A patient hoist hangs from a trolley in an overhead rail, with a load cell between them. This part joins the trolley to the cell inside a plastic housing. The datum is the middle of its upper face, with x along the rail.

- Above: two M10 screws at x = ±48 mm, on spacers 15 mm across.
- Below: a load cell 76 mm across and 28 mm thick, with six 6.6 mm holes on a 60 mm circle, the first at 30° to x.
- The housing's two shells fasten by M5 screws at x = ±85, y = ±45 mm. The upper shell's screws pass down through this part into tapped posts, 10 mm across, that stand against its underside. The flat inside the upper shell is 250 mm along x and 300 mm across.
- A 10 mm hexagon key must pass straight down the middle to a screw in the cell.
- Hanging load: 1,700 N.
- Indoors, closed in. 60 a year.

Every connection is a vertical screw, so a flat plate is enough: S235, laser-cut, tapped and zinc plated. It measures 200 x 120 mm, just enough to take in the housing screws, with 10 mm corners.

Thickness follows from bending between the two M10 screws. Taking the load at the middle, 850 N x 48 mm = 41 N m. The section there loses a 13 mm key hole and two 6 mm holes, which leaves 95 mm. At 8 mm thick that gives 40 MPa. The same 8 mm gives the six M6 threads for the cell a useful length, so no nuts are needed above.

The M10 screws go up from below through 11 mm holes. Their 16 mm heads clear the cell's rim by 2 mm. The 13 mm hole passes the key, which is 11.5 mm across its corners.

The model, in build123d:

```python
"""Carriage. The origin is the middle of its underside, 8 mm below the brief's datum, and z is up."""

from math import cos, radians, sin
from build123d import *

BOTH = (-1, 1)
CLEAR = {3: 3.4, 4: 4.5, 5: 5.5, 6: 6.6, 8: 9, 10: 11, 12: 13.5}  # ISO 273, medium


def polar(radius, angle):
    return radius * cos(radians(angle)), radius * sin(radians(angle))


def corners(a, b):
    """The four points at plus and minus a and b."""
    return [(i * a, k * b) for i in BOTH for k in BOTH]


TROLLEY_SCREW_X = 48
KEY_WAY = 13  # a hexagon key comes down through this hole to the screw in the cell
CARRIAGE = (200, 120, 8)
HOUSING_SCREWS = corners(85, 45)
CELL_SCREWS = [polar(30, 30 + 60 * k) for k in range(6)]


def pierce(d, points, depth, on=Plane.XY):
    """Round holes through a sheet that lies on a plane."""
    with BuildSketch(on) as holes:
        with Locations(*points):
            Circle(d / 2)
    extrude(holes.sketch, depth, mode=Mode.SUBTRACT)


def plate(length, width, t, r, *holes):
    """A rectangular plate about the origin, with holes of (d, points)."""
    with BuildPart() as piece:
        with BuildSketch():
            RectangleRounded(length, width, r) if r else Rectangle(length, width)
        extrude(amount=t)
        for d, points in holes:
            pierce(d, points, t)
    return piece.part


result = plate(*CARRIAGE, 10, (CLEAR[10], [(k * TROLLEY_SCREW_X, 0) for k in BOTH]), (CLEAR[5], HOUSING_SCREWS), (6, CELL_SCREWS), (KEY_WAY, [(0, 0)]))
```
